A mobile robot's battery stands on a shallow tray in its base. Something has to hold it down and keep it from sliding sideways.

Heights count from the face beside the battery on which the part may stand, and widths from the battery's middle.
- Battery: hard case, 150 mm wide, 84 mm deep, 2.5 kg. Its top is 142 mm up.
- Foam or rubber, 2 mm thick when squeezed, must lie between case and metal.
- M5 screws come from above into threads 93 mm to either side. The threads lie below a stack of loose plates, so they can be slightly off.
- Lips on the tray already stop the battery fore and aft.
- Van transport gives jolts of 3 g, or 74 N upward.
- A technician removes it at each battery change.
- 200 a year.

The battery needs a hoop over its top with a foot on each side. Folded sheet gives that without a weld or a tool of its own: 2 mm mild steel, laser cut, bent four times, tumbled and zinc plated.

Inside, the hoop is 154 mm wide and 144 mm high. That is the case plus 2 mm of foam at each end and on top, so it grips without metal touching the case.

The strip is 22 mm wide. If the crown had free ends, 74 N spread along its 154 mm would bend it with 1.4 N·m, or 97 MPa. The folded corners hold its ends and lower that.

Each foot reaches 102 mm from the middle and leaves 9 mm beyond the screw's centre. The holes are 6.5 mm for M5 screws. That allows 0.75 mm every way for the scatter of the folds and of the plates below.

The part in OpenSCAD (millimetres):

```openscad
// Battery strap.

$fn = 96;
eps = 0.01;

BRACKET_T = 2;
BATTERY = [84, 150, 140];
PAD_T = 2;
HOLDER_W = 22;
HOLDER_FOOT = 24;
HOLDER_PITCH = 186;
HOLDER_H = BATTERY[2] + 2 * PAD_T;
SIDES = [1, -1];  // left, right
CLEAR_5 = 5.5;

t = BRACKET_T;
y = BATTERY[1] / 2 + PAD_T + t / 2;
z = HOLDER_H + t / 2;
bend_r = t + t / 2;  // bend radius of the middle line

function arc(centre, r, from, to) =
    let (n = $fn / 4)
    [for (i = [0 : n])
        let (a = from + (to - from) * i / n)
        centre + r * [cos(a), sin(a)]];

// One face of the folded strip, from foot to foot, at distance d outside the middle line.
function face(d) = concat(
    [[-y - HOLDER_FOOT, t / 2 + d]],
    arc([-y - bend_r, t / 2 + bend_r], bend_r - d, -90, 0),
    arc([-y + bend_r, z - bend_r], bend_r + d, 180, 90),
    arc([y - bend_r, z - bend_r], bend_r + d, 90, 0),
    arc([y + bend_r, t / 2 + bend_r], bend_r - d, 180, 270),
    [[y + HOLDER_FOOT, t / 2 + d]]
);

function reversed(points) = [for (i = [len(points) - 1 : -1 : 0]) points[i]];

// The section of a strip of thickness t, folded along a middle line.
module folded() {
    polygon(concat(face(t / 2), reversed(face(-t / 2))));
}

module strap() {
    difference() {
        rotate([90, 0, 90])
            linear_extrude(HOLDER_W, center = true)
                folded();

        for (s = SIDES)
            translate([0, s * HOLDER_PITCH / 2, -eps])
                cylinder(d = CLEAR_5 + 1, h = t + 2 * eps);
    }
}

strap();
```
